Behind the hand, a vine tying tool carries a plastic reel case, and this piece joins the case to the steel frame. Measured from the main pin (x rearward, z up, y from the middle plane, mm), the frame's flat underside is at z -18.5, 18.3 wide, and ends at x 14; it is 1.5 mm S355, plated after joining. The case's near face lies at y -8.8, with a raised dome 77 across round x 111.2, z -64.7 and 3 mm rivets at x 76.5, z -31.3 and x 65.5, z -54.5, a central plastic channel 17.2 wide hangs below on a 3 mm rivet at x -20, and the whole 550 g tool may hang from the case's eye at x 145.8, in dew and dust; 60,000 a year are needed.

Two faces at right angles have to be joined, one under the frame and one beside the case, so the plate is an angle bent from one strip. S355 at 1.5 mm matches the frame, which suits spot welding and lets both be plated together. A progressive die cuts and bends it.

The flange lies under the frame for 43.5 mm, room enough for the welds. Its rivet hole is 3.3 mm, so that it needn't line up exactly with the frame's. The upright wall has its inner face at y -8.8: it bears on the case and clears the channel by 0.2 mm. Along the channel the wall is only a shallow rim, which stiffens the flange. Behind, it runs down as a leg just far enough to take both case rivets, with its rear edge curved round the dome, and the rest of the sheet is cut away to save weight.

The model, in CadQuery:

```python
"""Tail plate."""

import cadquery as cq

T, R = 1.5, 1.2  # body sheet and its bend radius
FRAME_W = 18.3
FRAME_Z = -18.5
RIVET_X, RIVET_D = (-102, -20), 3
TAIL_Y = -8.8
TAIL_EDGE = 6
TAIL_FRONT = -29.5
TAIL_REAR = 90.5
TAIL_SIDE = [(TAIL_FRONT, FRAME_Z), (TAIL_FRONT, -26.5, 4), (50.3, -27, 3), (63.6, -63.5, 4), (71, -60.5, 3),
             (73.5, -40.5, 34), (TAIL_REAR, -29.5, 2), (TAIL_REAR, FRAME_Z)]
CASE_RIVETS = [(76.5, -31.3), (65.5, -54.5)]
REEL = (111.2, -64.7)


def outline(points):
    """Sketches a polygon; a third number rounds that corner."""
    corners = [p[:2] for p in points]
    shape = cq.Sketch().polygon(corners + corners[:1])
    for x, z, radius in (p for p in points if len(p) == 3):
        shape = shape.vertices(cq.selectors.NearestToPointSelector((x, z, 0))).fillet(radius).reset()
    return shape


section = outline([
    (TAIL_EDGE, FRAME_Z),
    (TAIL_Y - T, FRAME_Z, R + T),
    (TAIL_Y - T, REEL[1]),
    (TAIL_Y, REEL[1]),
    (TAIL_Y, FRAME_Z - T, R),
    (TAIL_EDGE, FRAME_Z - T),
])
side = cq.Workplane("XZ").placeSketch(outline(TAIL_SIDE)).extrude(FRAME_W, both=True)
case_holes = cq.Workplane("XZ").pushPoints(CASE_RIVETS).circle((RIVET_D + 0.1) / 2).extrude(20, both=True)
frame_hole = (
    cq.Workplane("XY", origin=(RIVET_X[1], 0, FRAME_Z - T))
    .circle(RIVET_D / 2 + 0.15)
    .extrude(T)
)

tail = (
    cq.Workplane("YZ", origin=(TAIL_FRONT, 0, 0))
    .placeSketch(section)
    .extrude(TAIL_REAR - TAIL_FRONT)
    .intersect(side)
    .cut(case_holes)
    .cut(frame_hole)
)

result = tail
```
